A stepper rotor consists of two toothed iron stacks with a magnet disc, 24 × 1.5 mm, glued between them. Please design the stack; one design serves both ends, so we need 1,000,000 a year.

The stator bore is 26 mm. Its teeth are 7.2 degrees apart and 0.68 mm wide, between half-round grooves 0.95 mm across. The rotor can run up to 0.045 mm off centre. The stator is 22.5 mm long, and a cap spigot enters 0.9 mm at each end. Rotor and spigot need 0.6 mm between them, because the shaft can shift 0.3 mm.

The stack slides along a 5.00 mm shaft and is pressed onto a knurl raised to 5.08 mm. It passes on 0.2 N m. During pressing, a tool has to hold the second stack exactly half a tooth pitch round from the first.

The stack carries flux from the magnet to the stator, and a million a year suit a progressive die. It is stamped from 0.5 mm M400-50A strip and interlocked.

The stator leaves 22.5 - 2 × (0.9 + 0.6) = 19.5 mm for the rotor. Less the magnet, that is 9 mm a stack, or 18 sheets.

Fifty teeth match the stator's 7.2 degree pitch. Half-round grooves of 0.95 mm leave them 0.68 mm wide, the same as the teeth they face. The finished diameter is 25.9 mm, so the 0.05 mm gap just exceeds the possible 0.045 mm offset. Stamping alone won't hold that, so the tips carry 0.1 mm of stock and are ground on the assembled rotor.

The 5.03 mm hole slides over the plain shaft and is 0.05 mm tight on the knurl. Two 2 mm holes at 8 mm radius take the press tool's pins, which set the half-pitch offset.

The model, in CadQuery:

```python
"""Rotor stack."""

import cadquery as cq

BORE, AIR_GAP = 26, 0.05  # wider than the fits' play and the rotor's run-out
TEETH, GROOVE_D = 50, 0.95  # half-round grooves leave teeth 0.42 of the pitch wide
ROTOR_D, ROTOR_HOLE, STACK_L = BORE - 2 * AIR_GAP, 5.03, 9  # the hole slides over the plain shaft
INDEX_D, INDEX_R = 2, 8  # holes for the press tool's pins, which set the stacks half a pitch apart
stock = 0

stack = (
    cq.Workplane("XY")
    .circle(ROTOR_D / 2 + stock)
    .circle(ROTOR_HOLE / 2)
    .polarArray(INDEX_R, 0, 360, 2)
    .circle(INDEX_D / 2)
    .extrude(STACK_L)
)
grooves = (
    cq.Workplane("XY")
    .polarArray(ROTOR_D / 2, 0, 360, TEETH)
    .circle(GROOVE_D / 2)
    .extrude(STACK_L)
)

result = stack.cut(grooves)
```
